Design the block that holds the lower end of a small vertical lift, 60 a year, indoors. Taking the wall's front face and the axis of the fixing bolts as datum: two M6 bolts, 57 mm apart, come through the wall from behind. Two 14 mm guide rods stand 32 mm apart, 54 mm in front of the wall, and must not turn or lift. A 15 mm toothed belt runs 19.5 mm in front of the wall, round an idler 36 mm across its flanges and 21 mm long over its hub, which is centred between the bolts and held by an M6 screw; allow 300 N of upward pull on it. The 6.7 kg carriage must come to rest with its underside 33 mm above the bolts, on two rubber buffers 8 mm high with M4 studs, 57 mm apart and 45 mm in front of the wall.

Rods, idler and buffers all take their places from this one block, so I cut it from 6061 bar and mill the back and the belt's way. It is 70 wide, 71 deep and 50 mm high, which puts its top 25 mm above the bolts and the buffers' tops at the required 33.

A 44 mm way, 30 mm deep, is open at top and bottom, so both runs of the belt pass and the idler has 4 mm at each side. The two legs left beside it are 13 mm wide, and the M6 threads run 18 mm deep along their middles. The idler's thread is in the floor of the way.

The rod bores are reamed to 14.02 mm and 22 mm deep; the drill goes 1 mm further, so that the reamer can finish. An M5 set screw from each side, at half the depth of the bore, locks each rod.

CAD program (build123d, mm):

```python
"""Column foot. The origin lies midway between the rods' axes, 54 mm in front of the wall and level with the bolts; y runs toward the wall and z up.

WALL_Y, COLUMN_Y, BLOCK_FRONT and BELT_WAY_Y are counted from the machine's front."""

from functools import cache
from itertools import product as cross
from build123d import *

UP = (0, 0, 1)
BACK = (0, 1, 0)
SIDES = (-1, 1)
PITCH = {2.5: 0.45, 3: 0.5, 4: 0.7, 5: 0.8, 6: 1, 8: 1.25}
LEAD_IN = 0.4
WALL_Y = 616
COLUMN_Y, ROD_X, ROD_D, BLOCK_W, BLOCK_FRONT = 562, 16, 14, 70, 545
COLUMN_FOOT_H = 50
ROD_SEAT = 22
COLUMN_BOLT_X, BELT_WAY_W, BELT_WAY_Y = 28.5, 44, 586
BUFFER_Y = 9


def grid(xs, ys, zs):
    """All points with these coordinates; each is a number or several."""
    return list(cross(*[v if hasattr(v, "__iter__") else [v] for v in (xs, ys, zs)]))


def pair(half, middle=0):
    return middle - half, middle + half


def mouths(points, out):
    return [Plane(origin=point, z_dir=out).location for point in points]


SUNK = (Align.CENTER, Align.CENTER, Align.MAX)


def drilled(points, out, d, depth):
    with Locations(*mouths(points, out)):
        Cylinder(d / 2, depth, align=SUNK, mode=Mode.SUBTRACT)


def tapped(points, out, m, depth, blind=False, pitch=None):
    drilled(points, out, m, depth)
    if blind:
        pitch = pitch or PITCH[m]
        drilled(points, out, m - pitch, depth + 3.5 * pitch)


def countersink(points, out, d, top):
    with Locations(*mouths(points, out)):
        Cone(d / 2, top / 2, (top - d) / 2, align=SUNK, mode=Mode.SUBTRACT)


def reamed(points, out, d, depth, relief=0):
    """H7, with a lead-in; the drill may go deeper than the reamer."""
    drilled(points, out, d, depth)
    countersink(points, out, d, d + 2 * LEAD_IN)
    if relief:
        drilled(points, out, d - 0.2, depth + relief)


def block(xs, ys, zs, mode=Mode.ADD):
    with Locations((sum(xs) / 2, sum(ys) / 2, sum(zs) / 2)):
        Box(abs(xs[1] - xs[0]), abs(ys[1] - ys[0]), abs(zs[1] - zs[0]), mode=mode)


ROD_SCREW_Z = (COLUMN_FOOT_H - ROD_SEAT) / 2


def column_block(back, height, screw_z):
    block(pair(BLOCK_W / 2), (BLOCK_FRONT - COLUMN_Y, back - COLUMN_Y), pair(height / 2))
    block(pair(BELT_WAY_W / 2), (BELT_WAY_Y - COLUMN_Y, back - COLUMN_Y), pair(height / 2), Mode.SUBTRACT)
    tapped(grid(pair(COLUMN_BOLT_X), back - COLUMN_Y, 0), BACK, 6, 18, blind=True)
    for side in SIDES:
        tapped([(side * BLOCK_W / 2, 0, screw_z)], (side, 0, 0), 5, BLOCK_W / 2 - ROD_X)


@cache
def make_column_foot():
    with BuildPart() as foot:
        column_block(WALL_Y, COLUMN_FOOT_H, ROD_SCREW_Z)
        reamed(grid(pair(ROD_X), 0, COLUMN_FOOT_H / 2), UP, ROD_D + 0.02, ROD_SEAT, relief=1)
        tapped([(0, BELT_WAY_Y - COLUMN_Y, 0)], BACK, 6, 12, blind=True)  # idler
        tapped(grid(pair(COLUMN_BOLT_X), BUFFER_Y, COLUMN_FOOT_H / 2), UP, 4, 7, blind=True)
    return foot.part


result = make_column_foot()
```
